Where a rail crosses a rafter on a solar rack, one clamp on each side holds it down. Wind lifts the rail with 3.9 kN at the worst crossing, so a clamp must hold 2 kN.

Use the rail's centre line and the face it stands on as datum. The rail's foot is 58 mm wide, with a bead along each edge, 2.5 wide and 6.5 high; behind the bead the foot is 3.5 thick, and the rail's wall rises from it 23 mm from the centre line, which leaves a groove 3.5 wide. An M8 x 35 socket screw with a 2 mm spring washer stands 39 mm from the centre line. It is tightened to 9 N m into a sliding nut, and its washer should bear about 13 mm up to reach deep enough. A toothed bonding strip, 40 mm wide, lies under everything and ends 54 mm from the centre line.

It lives outdoors for 25 years. Make 96,000 a year.

The clamp is a small lever: a heel on one side of the bolt, a hook over the rail's bead on the other. That outline is constant, so it is a 40 mm slice of an extruded C in 6061-T6, drilled 9 mm and anodised. A shallow vee from the die centres the drill.

The heel ends 15 mm outside the bolt, at the edge of the bonding strip. The hook drops 2 mm behind the bead with 0.3 mm of play, so the rail can't slip out sideways.

At 9 N m the screw pulls with 9 / (0.2 x 0.008) = 5.6 kN. By the lever, 2.95 kN of that reaches the bead, so 2 kN of uplift doesn't part the joint. Bending is greatest at the bolt hole: 2.95 kN x 11.25 mm on 31 x 6.5 mm gives about 150 MPa, against a yield of 240. The top is 6.5 mm thick for that reason.

CAD program (FreeCAD, mm):

```python
"""Rail clamp. The screw's axis is z, and z = 0 is the face that the rail stands on; the rail runs along x, with its centre line at y = -39."""

import FreeCAD as App
import Part
from FreeCAD import Vector

HOLE_M8 = 9
PROFILE_PLAY = 0.3  # a side, where one extrusion slides in another
SOLE_W, BEAD_W, BEAD_H = 58, 2.5, 6.5
CLAMP_L = 40
CLAMP_SEAT = 13
CLAMP_OFFSET = 39
CLAMP_HEEL, CLAMP_LEG, CLAMP_BEND, CLAMP_HOOK_W, CLAMP_HOOK_H = 15, 5, 3, 2.8, 2
DRILL_LINE_W, DRILL_LINE_H = 1, 0.3  # a vee from the die, on which the drill centres


def drill_line(top):
    """Crosses the bolt's axis, from right to left."""
    return [(DRILL_LINE_W / 2, top), (0, top - DRILL_LINE_H), (-DRILL_LINE_W / 2, top)]


def c_clamp(seat):
    """Stands on its heel and hooks over a sole's bead; the bolt's washer bears at the height seat."""
    hook = SOLE_W / 2 - BEAD_W - PROFILE_PLAY - CLAMP_OFFSET
    return [(CLAMP_HEEL - CLAMP_LEG, 0, 0.5), (CLAMP_HEEL, 0, 0.5), (CLAMP_HEEL, seat, CLAMP_BEND + CLAMP_LEG), *drill_line(seat),
            (hook - CLAMP_HOOK_W, seat, 1), (hook - CLAMP_HOOK_W, BEAD_H - CLAMP_HOOK_H, 1), (hook, BEAD_H - CLAMP_HOOK_H, 0.5),
            (hook, BEAD_H), (CLAMP_HEEL - CLAMP_LEG, BEAD_H, CLAMP_BEND)]


RAIL_CLAMP_SECTION = c_clamp(CLAMP_SEAT)


def profile(length, outline):
    """The end face of an extrusion that lies along x, centred on the origin."""
    points = [Vector(-length / 2, c[0], c[1]) for c in outline]
    return Part.Face(Part.makePolygon(points + [points[0]]))


section = RAIL_CLAMP_SECTION
length = CLAMP_L

part = profile(length, section).extrude(Vector(length, 0, 0))

# the third number of a corner is its radius
for y, z, radius in (c for c in section if len(c) == 3):
    corner = [e for e in part.Edges if e.CenterOfMass.distanceToPoint(Vector(0, y, z)) < 1e-4]
    part = part.makeFillet(radius, corner)

hole = Part.makeCylinder(HOLE_M8 / 2, CLAMP_SEAT + 2, Vector(0, 0, -1))

result = part.cut(hole)
Part.show(result)
```
